Lower half of a window robot; it carries everything else. Datum: on the glass, midway between the pads, z up.
- Pads turn below z 20. Air ports at (±73.5, 0), 36 mm bore, each ending at z 17 in a 40 mm round for a seal.
- Duct cover: underside z 31, on foam squeezed to 1.25 mm round a slot-shaped duct, radius 18.6 about the ports; screws ±(41.5, 25), ±(90, 29), ±(111.5, −13); 2.9 mm pegs (−28, 25.5), (17, −25.5).
- Top shell: seam z 47.8, 271 x 131 mm, waist 2.5 mm a side; screws from below at ±(112, 33.7), ±(115, −29.5), (27, ±53.5) into bosses ending at z 56.8.
- Sprayers: 7 mm nozzles through both sides at x 0, z 40.7; screws (±14.5, ±55), z 39.7.
- Battery 52.5 x 28.4 x 28.4 at (59, 43.7, 38.9).
- Tank prop (−73, −35.5), z 54.5.
- Rope plate 26 x 2 mm, x −129.3, foot z 42; shares 380 N outward.
- Spilt water must leave at whichever end or side is lowest; needs cooling air and openings for the sounder's tone; 50,000 yearly.

Nearly every interface is a height above one floor, so a single open tray can hold them all. It is injection moulded in ABS with 2.2 mm walls, parted at the seam, with one slide for each nozzle hole.

The floor lies at z 21, 1 mm above the turning pads. A wall rises from it to z 29.75 as the duct's side, and the foam seals on its edge. Bosses and ribs have 0.6° of draft or a little less, and most have 0.75 mm fillets at their feet.

The case screws sit in deep wells whose seats, at z 54.8, are 2 mm thick, so short screws reach the top shell. A thin lip, 1.8 mm high, locates that shell.

Four 1.6 mm ribs at the near end are slotted for the rope plate's foot and spread its pull into the wall. Four 3 mm drains in the floor empty it only when the robot lies flat. With the +y side lowest, water would stand 20 mm deep before it reached one, and the battery hangs 14 mm below that level. So the wall and lip have notches 8 mm wide, open at the top and cut down to 5 mm below the seam: seven round each end, every 30° from side to side, but at the near end two at y ±18 in place of the middle one, clear of the rope plate's ribs. They leave about 4 mm of water, most of it held by surface tension, which would hold 10 mm behind notches of 3 x 2 mm. With the +y side squarely lowest, the battery hangs 1 mm clear of those 4 mm; with the robot tilted 15° toward its far end, one corner of the battery dips about 0.5 mm into them, which one more notch, midway between the two nearest that corner, would prevent. The notches need no slide. Eight narrow slots in the middle let in cooling air and let out the sounder's tone.

The model, in build123d:

```python
"""Chassis."""

import functools
import math
from build123d import *

DRAFT = 0.6  # degrees, on ribs, bosses and seats
SHELL, WALL, RIB = 2.2, 1.8, 1.3  # outer shells, inner mouldings, ribs
RIB_R = 0.75
BOSS_D, PILOT_D, CLEAR_D = 6, 2.3, 3.4  # for 2.9 tapping screws
GASKET_GAP = 1.25
PAD_X = 73.5
PORT_R = 18
COLLAR_R = 20
COLLAR_Z = 17
END_X, END_R, WAIST, BELLY_WAIST, WAIST_TURN_X = 70, 65.5, 2.5, 0.5, 28
FLOOR_Z = 21
SEAM_Z = 47.8
LIP_H = 1.8
BELLY_INSET = 3.8
BELLY_R = 8
PANEL_LINES, PANEL_LINE_Z = (225, 253), 26  # two fine grooves in the belly, as angles about the near end
CREASE_SCREWS = [(112, 33.7), (-112, -33.7)]  # their bosses stand under the top shell's two creases
CASE_SCREWS = [CREASE_SCREWS[0], (115, -29.5), (-115, 29.5), CREASE_SCREWS[1], (27, 53.5), (27, -53.5)]
WELL_D, WELL_SEAT, WELL_TOP = 6.4, 2, 56.8
DRAINS, DRAIN_D = [(-121, 0), (121, 0), (-76, -48), (94, 42)], 3  # let out spilt water when the robot lies flat
NOTCH_W, NOTCH_DEPTH = 8, 5  # at the seam, let it out when the robot hangs; surface tension would hold more behind smaller ones
# x of the end's centre, and angle about it; the near end's middle pair stands clear of the rope plate's ribs
NOTCHES = [(END_X, a) for a in range(-90, 91, 30)] + [(-END_X, a) for a in (90, 120, 150, 163.5, 196.5, 210, 240, 270)]
ANCHOR_X = -129.3
ANCHOR_T = 2
ANCHOR_W = 26
ANCHOR_Z = (42, 61)
ANCHOR_RIBS, ANCHOR_RIB = (-11.5, -5.2, 5.2, 11.5), 1.6
NOZZLE_Z = 40.7
NOZZLE_D = 7
DUCT_R = 18.6
PLATE_Z = 31
PLATE_SCREWS = [(s * x, s * y) for s in (1, -1) for x, y in ((41.5, 25), (90, 29), (111.5, -13))]
PLATE_PEGS = [(-28, 25.5), (17, -25.5)]  # offset, so that the cover fits one way only
BOARD_Z = 54.5
TANK_POST = (-73, -35.5)
HOLDER_EAR = (14.5, 55)
CELL_D = 14.2
PACK_L = 52.5
PACK_AT = (59, 43.7, 38.9)
UP = (Align.CENTER, Align.CENTER, Align.MIN)
HOLDER_SCREWS = [(i * HOLDER_EAR[0], j * HOLDER_EAR[1]) for i in (-1, 1) for j in (-1, 1)]


def slope(degrees):
    return math.tan(math.radians(degrees))


def level(z):
    return Plane.XY.offset(z)


def boss(spots, d, root, tip, mode=Mode.ADD, draft=DRAFT):
    """Round bosses or cored holes along z, d across at the tip and wider at the root."""
    wide = d / 2 + abs(tip - root) * slope(draft)
    with Locations(*[(x, y, min(root, tip)) for x, y in spots]):
        Cone(*((wide, d / 2) if tip > root else (d / 2, wide)), abs(tip - root), align=UP, mode=mode)


def bore(spots, d, z0, z1, mode=Mode.SUBTRACT):
    """Straight holes or pins along z."""
    with Locations(*[(x, y, min(z0, z1)) for x, y in spots]):
        Cylinder(d / 2, abs(z1 - z0), align=UP, mode=mode)


def pilots(spots, mouth, floor):
    """Cored holes for the tapping screws, narrowing from their mouth."""
    boss(spots, PILOT_D - 2 * abs(floor - mouth) * slope(DRAFT), mouth, floor, Mode.SUBTRACT)


def drafted(sketch, root, tip, mode=Mode.ADD, draft=DRAFT):
    """The sketch, lying at z = root, extruded to z = tip and narrowing on its way."""
    faces = [Pos(0, 0, root) * (f if f.normal_at().Z * (tip - root) > 0 else -f) for f in sketch.faces()]
    extrude(faces, abs(tip - root), taper=draft, mode=mode)


def inside_corners(part, z=None):
    """The part's sharp hollow edges, or those of them that lie at height z."""
    sides = {}
    for face in part.faces():
        for edge in face.edges():
            if z is None or all(abs((edge @ t).Z - z) < 0.01 for t in (0, 0.5, 1)):
                sides.setdefault(edge, []).append(face)
    turn = lambda edge, a, b: a.normal_at(edge @ 0.5).cross(b.normal_at(edge @ 0.5)).dot(edge % 0.5)
    return ShapeList(edge for edge, faces in sides.items() if len(faces) == 2 and turn(edge, *faces) < -0.5)


def footed(part, z, way=1, r=RIB_R):
    """What stands on a floor at height z, with fillets round its feet; with way -1, what hangs from a ceiling there."""
    box = part.bounding_box(optimal=False)
    with BuildPart() as p:
        add(part)
        with Locations((box.center().X, box.center().Y, z - way * 2)):
            Box(box.size.X + 4 * r, box.size.Y + 4 * r, 4)
        fillet(inside_corners(p.part, z), r)
        split(bisect_by=level(z), keep=Keep.TOP if way > 0 else Keep.BOTTOM)
    return p.part


def rib(sketch, root, tip, draft=DRAFT):
    """A drafted rib or wall with fillets at its root."""
    with BuildPart(mode=Mode.PRIVATE) as one:
        drafted(sketch, root, tip, draft=draft)
    add(footed(one.part, root, math.copysign(1, tip - root)))


def post(spots, d, root, tip):
    """Round bosses with a fillet at the root."""
    with BuildPart(mode=Mode.PRIVATE) as one:
        boss([(0, 0)], d, root, tip)
    with Locations(*spots):
        add(footed(one.part, root, math.copysign(1, tip - root)))


def blend_in(builder, ribs, r=RIB_R):
    """Ribs or bosses added to a curved wall, with fillets where they meet it."""
    add(ribs)
    fillet(builder.edges(Select.NEW), r)


def pads(boxes, r=0):
    """A sketch of rectangles (x0, x1, y0, y1)."""
    with BuildSketch() as s:
        for x0, x1, y0, y1 in boxes:
            with Locations(((x0 + x1) / 2, (y0 + y1) / 2)):
                RectangleRounded(x1 - x0, y1 - y0, r) if r else Rectangle(x1 - x0, y1 - y0)
    return s.sketch


def spokes(r0, r1, width, count, start=0):
    """A sketch of radial ribs."""
    with BuildSketch() as s:
        with PolarLocations((r0 + r1) / 2, count, start):
            Rectangle(r1 - r0, width)
    return s.sketch


def stadium(r):
    with BuildSketch() as s:
        SlotCenterToCenter(2 * PAD_X, 2 * r)
    return s.sketch


def plan(inset, z, waist=WAIST):
    """The body's outline at height z: two round ends joined by an S-curve into the waist."""
    turn = 2 * math.atan(waist / END_X)
    hollow, bulge = WAIST_TURN_X / math.sin(turn), (END_X - WAIST_TURN_X) / math.sin(turn)
    middle = lambda t: ((hollow + inset) * math.sin(t), END_R - waist + hollow - (hollow + inset) * math.cos(t))
    lobe = lambda s, t: (s * (END_X - (bulge - inset) * math.sin(t)), END_R - bulge + (bulge - inset) * math.cos(t))
    arcs = [(middle(-turn), middle(0), middle(turn)), (middle(turn), lobe(1, turn / 2), lobe(1, 0)),
            (lobe(1, 0), (END_X + END_R - inset, 0), (END_X, inset - END_R)), (lobe(-1, 0), lobe(-1, turn / 2), middle(-turn))]
    return Face(Wire([Edge.make_three_point_arc(*((s * x, s * y, z) for x, y in arc)) for s in (1, -1) for arc in arcs]))


@functools.cache
def belly(depth=0.0):
    """The chassis's outer body, or the room that much inside it."""
    with BuildPart() as p:
        loft([plan(BELLY_INSET + 0.87 * depth, FLOOR_Z + depth, BELLY_WAIST), plan(depth, SEAM_Z)], ruled=True)
        fillet(p.faces().sort_by(Axis.Z)[0].edges(), BELLY_R - depth)
    return p.part


def anchor_ribs(inner):
    return pads([(-END_X - END_R, inner, y - ANCHOR_RIB / 2, y + ANCHOR_RIB / 2) for y in ANCHOR_RIBS])


def anchor_slot(mouth, floor):
    """The slot for the rope's plate, with a lead-in."""
    way = math.copysign(1, floor - mouth)
    with BuildSketch(Plane.XZ) as s:
        side = lambda k: [(ANCHOR_X + ANCHOR_T / 2 + k * (ANCHOR_T / 2 + gap), z) for gap, z in ((0.02, floor), (0.12, mouth + way), (0.7, mouth), (0.7, mouth - way / 2))]
        Polygon(*side(-1), *side(1)[::-1], align=None)
    extrude(s.sketch, ANCHOR_W / 2 + 0.3, both=True, mode=Mode.SUBTRACT)


@functools.cache
def make_chassis():
    low, floor, axes = FLOOR_Z + 0.5, FLOOR_Z + SHELL, [(-PAD_X, 0), (PAD_X, 0)]
    px, py, _ = PACK_AT
    with BuildPart() as duct:
        drafted(stadium(DUCT_R + WALL + 0.1), low, PLATE_Z - GASKET_GAP)
        drafted(stadium(DUCT_R), PLATE_Z, floor - 0.5, Mode.SUBTRACT)
    with BuildPart() as inside:  # what stands on the floor
        add(footed(duct.part, floor))
        post(PLATE_SCREWS + PLATE_PEGS, BOSS_D, floor, PLATE_Z)
        ends = [(px + s * (PACK_L / 2 + 1.1) - 0.8, px + s * (PACK_L / 2 + 1.1) + 0.8, py - 9, py + 1) for s in (-1, 1)]
        rib(pads(ends + [(px - 12, px + 16, py - CELL_D - 1.9, py - CELL_D - 0.3)]), floor, PLATE_Z - 0.5)  # the battery's cradle
        rib(pads([(x - RIB / 2, x + RIB / 2, s * 34.5 - 14.7, s * 34.5 + 14.7) for x in (-8, 8) for s in (-1, 1)]), floor, floor + 4)
    with BuildPart() as wells:
        post(CASE_SCREWS, WELL_D + 3, floor, WELL_TOP)
        post(HOLDER_SCREWS, BOSS_D, floor, NOZZLE_Z - 1)
        drafted(Pos(*TANK_POST) * spokes(0, 3.3, 1.9, 4), low, BOARD_Z, draft=0.5)  # bears the thumb that pushes the fill plug in
        add(belly(SHELL / 2) + Solid.extrude(plan(SHELL, SEAM_Z - 1), (0, 0, WELL_TOP - SEAM_Z + 1)), mode=Mode.INTERSECT)
    with BuildPart() as anchor:
        drafted(anchor_ribs(ANCHOR_X + ANCHOR_T + 5), low, SEAM_Z - 1.2, draft=0.5)
        anchor_slot(SEAM_Z - 1.2, ANCHOR_Z[0])
        add(belly(SHELL / 2), mode=Mode.INTERSECT)
    with BuildPart() as lip:
        loft([plan(1.15, SEAM_Z), plan(1.29, SEAM_Z + LIP_H)], ruled=True)
        extrude(plan(SHELL, SEAM_Z), LIP_H, dir=(0, 0, 1), mode=Mode.SUBTRACT)
    with BuildPart() as notch:  # open at the top, with round corners at its foot
        drafted(pads([(END_R - 5, END_R + 1, -NOTCH_W / 2, NOTCH_W / 2)]), SEAM_Z + LIP_H + 1, SEAM_Z - NOTCH_DEPTH)
        fillet(notch.edges().filter_by(Axis.X).group_by(Axis.Z)[0], RIB_R)
    with BuildPart() as p:
        add(belly())
        add(belly(SHELL), mode=Mode.SUBTRACT)
        blend_in(p, anchor.part)
        add([lip.part, inside.part, wells.part])
        post(axes, 2 * COLLAR_R, FLOOR_Z, COLLAR_Z)
        boss(axes, 2 * PORT_R, floor + 1, COLLAR_Z, Mode.SUBTRACT)
        boss(CASE_SCREWS, WELL_D, FLOOR_Z - 1, WELL_TOP - WELL_SEAT, Mode.SUBTRACT)
        bore(CASE_SCREWS, CLEAR_D, WELL_TOP - WELL_SEAT, WELL_TOP)
        boss(PLATE_PEGS, 2.95, PLATE_Z, floor, Mode.SUBTRACT)
        pilots(PLATE_SCREWS, PLATE_Z, floor - 0.6)
        pilots(HOLDER_SCREWS, NOZZLE_Z - 1, floor + 1.5)
        with BuildSketch(level(FLOOR_Z)):  # slots that let in cooling air and let out the sounder's tone
            with Locations((19, -38), (19, 38)), GridLocations(3.5, 0, 4, 1):
                SlotOverall(10, 1.5, rotation=90)
        extrude(amount=SHELL, mode=Mode.SUBTRACT)
        bore(DRAINS, DRAIN_D, FLOOR_Z - 1, floor + 1)
        add([Location((x, 0, 0), angle) * notch.part for x, angle in NOTCHES], mode=Mode.SUBTRACT)
        for s in (-1, 1):
            with Locations(Plane((0, s * (END_R - WAIST - 1), NOZZLE_Z), z_dir=(0, s, 0))):
                Cylinder(NOZZLE_D / 2 + 0.15, 5, mode=Mode.SUBTRACT)
        for angle in PANEL_LINES:
            foot = END_R - BELLY_INSET * (SEAM_Z - PANEL_LINE_Z) / (SEAM_Z - FLOOR_Z)
            vees = [Face(Wire.make_polygon([(r - 0.3, 0, z), (r + 0.3, -0.6, z), (r + 0.3, 0.6, z)])) for r, z in ((foot, PANEL_LINE_Z), (END_R - 0.1, SEAM_Z - 0.7))]
            loft([Location((-END_X, 0, 0), angle) * vee for vee in vees], ruled=True, mode=Mode.SUBTRACT)
    return p.part


result = make_chassis()
```
